Four equal arms raise and lower the body of a slope mower on its chassis. Design one.

Datum is the axis of the 30 mm cross shaft that the arm turns with. A hub, 50 mm outside and 24 mm long, joins it to the shaft from the inboard side. The chassis pin is parallel, 160 mm away, and runs in a flanged bush of 16 mm bore, 18 mm outside, with an 11 mm barrel and a 24 mm flange.

The arm swings 26 degrees up and 22 down, in a gap with 27 mm of width for it. When an actuator stalls, the pin takes 3.4 kN in the arm's plane. Across a 55 degree bank, one arm also takes the body's side thrust, 2.05 kN, from shaft to pin. Mud and wet grass get everywhere. Yearly need: 600.

Side thrust settles the thickness. At the hub's edge it bends the arm flatwise with 2.05 kN × 135 mm = 277 N m. The arm is 61 mm wide there. In 12 mm S355 that gives 189 MPa, against a yield of 355; in 8 mm it would be 425 MPa and bend. The stalled actuator, acting edgewise, adds only about 61 MPa.

The outline is laser-cut: a 32 mm radius round the shaft, a 22 mm radius round the pin, and tangents between them. The large end leaves 7 mm round the hub for its weld. Its 30.4 mm hole clears the shaft, because the hub does the locating.

The bush's seat is different: a laser-cut edge is too rough for a press fit, so it is drilled and reamed to 18 mm. The 12 mm plate holds the whole 11 mm barrel.

The model, in CadQuery:

```python
"""Lift arm."""

import math
import cadquery as cq

ROCK_D = 30
ARM = 160
ARM_T = 12
ARM_BUSH = (16, 18, 12, 24)

ROCK_R = 32
END_R = 22

# the straight sides touch both ends at this angle from the arm's axis
touch = math.acos((ROCK_R - END_R) / ARM)
c, s = math.cos(touch), math.sin(touch)

arm = (
    cq.Workplane("XY", origin=(0, 0, -ARM_T / 2))
    .moveTo(ROCK_R * c, ROCK_R * s)
    .threePointArc((-ROCK_R, 0), (ROCK_R * c, -ROCK_R * s))
    .lineTo(ARM + END_R * c, -END_R * s)
    .threePointArc((ARM + END_R, 0), (ARM + END_R * c, END_R * s))
    .close()
    .moveTo(0, 0)
    .circle(ROCK_D / 2 + 0.2)
    .moveTo(ARM, 0)
    .circle(ARM_BUSH[1] / 2)
    .extrude(ARM_T)
)

result = arm
```
